The whole upper body of a humanoid robot stands on this one part, which joins the output of its waist pitch drive to the underside of the torso's floor plate, 68 mm above the pitch axis. The output faces sideways, 37 mm left of the robot's middle, with a 55 mm pilot to enter by 1.5 mm, six M6 threads and two 4 mm dowels on a 40 mm circle (dowels level with the axis, screws at 0, 45, 135, 180, 225 and 315° from vertical) and a cable through its centre; outside the pilot, the drive and its holder fill a 51 mm radius round the axis from 1.75 mm behind the output face to the right. Peak torques are 178 N m in pitch and 120 N m in roll, the plate must be located as well as held, and 20 are needed a year.

The drive takes the space under the floor, so the part is an angle: an upright on the output and a foot that reaches back over the drive, 34 mm past the robot's middle. I mill it from solid 7075, since a bolted corner would sit where the moment is greatest.

The upright is 62 mm wide and 13 mm thick. Roll is its weak direction: 120 N m over 62 × 13² / 6 gives 69 MPa. The foot is 11 mm thick, with its underside 57 mm above the axis, 6 mm clear of the drive's holder. Across its screw holes the same moment makes about 130 MPa at most.

The inside corner between upright and foot has a radius of 5 mm. There 120 N m over 62 × 11² / 6 gives 96 MPa, which a sharp corner would raise about threefold, to some 290 MPa; 7075 bears only about 160 MPa in endless reversals, so such a corner could crack in service. With the radius the stress rises only about 1.5 times, to some 144 MPa, and the corner still clears the drive's holder by 1 mm.

Four M6 threads on a 48 x 40 mm pattern take the floor, and two tight dowel holes between them locate it. On the output side are the pilot recess, counterbored screw holes, free-fitting dowel holes and a 9.5 mm bore for the lined cable way.

The part in build123d (millimetres):

```python
"""Torso post, drawn in its place in the robot: x to the robot's left from its middle, y backward, z up from the ground.
The pitch axis runs along x at y = -37, z = 1110."""

import math
from dataclasses import dataclass
from build123d import *

WAIST_Y, WAIST_Z = -37, 1110  # where waist roll and pitch cross
CLEAR = {2: 2.4, 2.5: 2.9, 3: 3.4, 4: 4.5, 5: 5.5, 6: 6.6, 10: 11}  # ISO 273 medium
COUNTERBORE = {2: 4.3, 2.5: 5, 3: 6.2, 4: 7.5, 5: 9, 6: 10.5, 10: 16.5}
MOUTH = 0.3
DOWEL_D = 4
TIGHT = -0.02  # a hole that keeps a dowel
DOWEL_TIGHT, DOWEL_FREE = DOWEL_D + TIGHT, DOWEL_D + 0.04  # reamed, in the piece that keeps it and in the one that comes off
SEAL_SEAT = 4
NUT_FRONT = 2.5
HUB_NUT_T = 4
CODE_DISC, CODE_DISC_Z = (17, 29.5, 1.5), 0.7  # bore, outside, thickness; from the motor housing's wall
DISC_NUT_L = 3.7
SHIELD_T = 2
CASE_WALL = 2
ROTOR_BEARING = (15, 24, 5)  # 6802
TUBE_BORE = 9
BOARD_T = 1.6
BOARD_GAP = 3.5
CAP_ROOM = 5.2
CAP_T = 1.2
MOTOR_LEADS = {50: (1.6, 4.8, 3.7), 70: (3, 7.2, 5)}  # where the motor's three leads are soldered: hole, pitch, from the edge
TERMINALS = {50: (5.5, 19.5), 70: (7, 26.5)}
GEAR_EFFICIENCY = 0.7
PILOT = 1.5  # a link's recess on the output hub


@dataclass(frozen=True)
class Unit:
    """A size of joint unit. Its z runs from the output face into the case."""
    size: int  # of the strain wave set
    ratio: int
    spline: tuple  # circular spline: outside, width, bolt circle, screw, screw length
    cup: tuple  # flexspline: diameter, length, boss, boss bore
    boss: tuple  # the flexspline's eight screws: bolt circle, screw length, clamp ring thickness; how far its boss is let into the hub
    output: tuple  # the link's six screws and two dowels: bolt circle, screw, screw length, grip in the link
    bearing: tuple  # crossed roller: bore, outside, width
    seal: tuple  # bore, outside, width
    motor: tuple  # outside, stack, end winding, stator bore, rotor bore
    case: tuple  # screw, screw length, thickness of the link's ring, number of screws
    nose: int  # thread of the bearing nut
    board: int  # diameter of the driver board
    rating: tuple  # motor N m, motor rpm, gear set rated N m, joint peak N m
    grams: tuple  # circular spline, flexspline, wave generator, stator, rotor, bearing outer, bearing inner
    variant: str = ""  # in the names of the pieces that a longer motor changes

    z_bearing = NUT_FRONT + SEAL_SEAT + 0.5
    z_seal = property(lambda u: min(NUT_FRONT, u.z_bearing - u.seal[2] - 0.25))
    z_ring = property(lambda u: u.z_bearing + u.bearing[2])
    z_hub = property(lambda u: u.z_ring + HUB_NUT_T)
    z_cup = property(lambda u: u.z_hub - u.boss[3])
    z_spline = property(lambda u: u.z_cup + u.cup[1])
    z_shield = property(lambda u: u.z_spline + u.spline[1])
    z_split = property(lambda u: u.z_shield + SHIELD_T)
    z_flange = property(lambda u: u.z_shield + SHIELD_T + u.spline[3] + 3)
    z_stack = property(lambda u: u.z_shield + 8)
    z_stack_end = property(lambda u: u.z_stack + u.motor[1])
    z_wall = property(lambda u: u.z_stack_end + u.motor[2] + 1 + CASE_WALL)
    z_board = property(lambda u: u.z_wall + BOARD_GAP)
    z_disc_nut = property(lambda u: u.z_wall + CODE_DISC_Z + CODE_DISC[2] - DISC_NUT_L)
    z_rear_bearing = property(lambda u: u.z_disc_nut - ROTOR_BEARING[2])
    z_tube = property(lambda u: u.z_board + BOARD_T + 1.3)
    length = property(lambda u: u.z_board + BOARD_T + CAP_ROOM + CAP_T)
    rated = property(lambda u: min(math.floor(u.rating[0] * u.ratio * GEAR_EFFICIENCY), u.rating[2]))
    case_d = property(lambda u: u.motor[0] + 2 * CASE_WALL)
    case_pcd = property(lambda u: u.spline[0] + 2 * u.case[0])
    flange_d = property(lambda u: u.spline[0] + 4 * u.case[0])
    plate = property(lambda u: u.output[3] + u.output[1] + 0.5)  # how far a link's plate stands out from the output face
    hub_r = property(lambda u: u.seal[0] / 2 + 3.5)
    hub_thread = property(lambda u: u.bearing[0] - 1)
    dowels = property(lambda u: bolt_circle(u.output[0], 2, 90))
    output_holes = property(lambda u: bolt_circle(u.output[0], 2) + bolt_circle(u.output[0], 4, 45))
    boss_holes = property(lambda u: bolt_circle(u.boss[0], 8, 22.5))
    closing_holes = property(lambda u: bolt_circle(u.case_pcd, 2, 90))
    spline_holes = property(lambda u: bolt_circle(u.spline[2], 12))
    case_holes = property(lambda u: bolt_circle(u.case_pcd, u.case[3], 90 + 180 / u.case[3]))
    cover_holes = property(lambda u: both([polar(u.case_pcd / 2, -30)]))
    board_holes = property(lambda u: bolt_circle(u.board - 7, 2))
    plug = property(lambda u: TERMINALS[u.board][1])
    phase_leads = property(lambda u: (0, MOTOR_LEADS[u.board][2] - u.board / 2))
    motor_name = property(lambda u: f"{u.size}{u.variant}")


LARGE = Unit(25, 80, (85, 10, 75, 4, 20), (63.5, 21.8, 40, 20), (30, 16, 4, 2), (40, 6, 16, 5), (50, 80, 13), (55, 63, 5), (70, 18, 5, 51, 40),
             (4, 30, 10, 6), 88, 70, (1.25, 5400, 82, 178), (210, 56, 126, 271, 112, 157, 113))
BORE_LINER = (TUBE_BORE, 9.5, 5)
YOKE_OUTPUT_X = 37
FLOOR_Z = 1178
CUT = Mode.SUBTRACT


def polar(radius, angle, centre=(0, 0)):
    return centre[0] + radius * math.cos(math.radians(angle)), centre[1] + radius * math.sin(math.radians(angle))


def bolt_circle(diameter, count, start=0, centre=(0, 0)):
    return [polar(diameter / 2, start + 360 * k / count, centre) for k in range(count)]


def both(half):
    """Points or corners, followed by their mirror images across u = 0."""
    return [*half, *[(-u, *rest) for u, *rest in reversed(half)]]


def rim(corners):
    """A closed wire through corners (x, y, z, radius)."""
    ends, edges = [], []
    for before, corner, after in zip([corners[-1], *corners[:-1]], corners, [*corners[1:], corners[0]]):
        at = Vector(corner[:3])
        back, on = (Vector(before[:3]) - at).normalized(), (Vector(after[:3]) - at).normalized()
        radius, half = corner[3], math.radians(back.get_angle(on)) / 2
        ends.append((at + back * radius / math.tan(half), at + on * radius / math.tan(half)))
        if radius:
            edges.append(Edge.make_three_point_arc(ends[-1][0], at + (back + on).normalized() * (radius / math.sin(half) - radius), ends[-1][1]))
    edges += [Edge.make_line(a[1], b[0]) for a, b in zip(ends, [*ends[1:], ends[0]]) if (a[1] - b[0]).length > 1e-5]
    return Wire(edges)


def outline(corners):
    """A sketch through corners (u, v) or (u, v, radius)."""
    return Face(rim([(u, v, 0, radius[0] if radius else 0) for u, v, *radius in corners]))


def block(u0, u1, v0, v1, radius=0):
    return outline([(u0, v0, radius), (u1, v0, radius), (u1, v1, radius), (u0, v1, radius)])


def disc(diameter, centre=(0, 0)):
    return Face(Wire.make_circle(diameter / 2, Plane((*centre, 0))))


def plane(axis, at):
    """The sketch plane across an axis: (u, v) is (y, z) across x, (x, z) across y and (x, y) across z."""
    return {"x": Plane.YZ.offset(at), "y": Plane.XZ.offset(-at), "z": Plane.XY.offset(at)}[axis] if isinstance(axis, str) else axis.offset(at)


def pad(axis, sketches, start, end, mode=Mode.ADD):
    """Extrudes sketches along an axis, or along a plane's normal, in the part that is being built."""
    way = plane(axis, end).origin - plane(axis, start).origin
    extrude([plane(axis, start) * s for s in (sketches if isinstance(sketches, list) else [sketches])], way.length, way.normalized(), mode=mode)


def holes(axis, points, diameter, start, end):
    pad(axis, [disc(diameter, p) for p in points], start, end, CUT)


def seats(axis, points, diameter, start, end, mouth=MOUTH):
    """Bores with a lead-in at start."""
    holes(axis, points, diameter, start, end)
    face = plane(axis, start)
    inward = plane(axis, end).origin - face.origin
    add([Solid.make_cone(diameter / 2 + mouth, diameter / 2 - mouth, 2 * mouth, Plane(face.from_local_coords(p), z_dir=inward)) for p in points], mode=CUT)


def output_seat(u, at, depth=None, sunk=True):
    """What a link has where it is screwed to a unit's output: pilot recess, screw holes, dowel holes and cable bore."""
    back = -(depth or u.plate)
    seats(at, [(0, 0)], u.seal[0], PILOT, 0)
    holes(at, [(0, 0)], BORE_LINER[1], back, 0)
    holes(at, u.output_holes, CLEAR[u.output[1]], back, 0)
    if sunk:
        holes(at, u.output_holes, COUNTERBORE[u.output[1]], back, -u.output[3])
    holes(at, u.dowels, DOWEL_FREE, back, 0)


X = Vector(1, 0, 0)
Z = Vector(0, 0, 1)
WAIST_PITCH = Plane((YOKE_OUTPUT_X, WAIST_Y, WAIST_Z), Z, -X)
POST_SCREWS = [(x, WAIST_Y + y) for x in (-24, 24) for y in (-20, 20)]
POST_DOWELS = both([(24, WAIST_Y)])

u, half = LARGE, LARGE.hub_r
with BuildPart() as part:
    pad("x", outline([(WAIST_Y + y, *rest) for y, *rest in both([(half, WAIST_Z - half, half), (half, FLOOR_Z)])]), YOKE_OUTPUT_X - PILOT, YOKE_OUTPUT_X + u.plate)
    pad("z", block(-34, YOKE_OUTPUT_X, WAIST_Y - half, WAIST_Y + half), FLOOR_Z - 11, FLOOR_Z)
    fillet(part.edges().filter_by(Axis.Y).group_by(Axis.Z)[0].sort_by(Axis.X)[-1], 5)  # the inside corner, which would crack if it were sharp
    output_seat(u, WAIST_PITCH)
    holes("z", POST_SCREWS, 6, FLOOR_Z - 11, FLOOR_Z)
    holes("z", POST_DOWELS, DOWEL_TIGHT, FLOOR_Z - 11, FLOOR_Z)

result = part.part
```
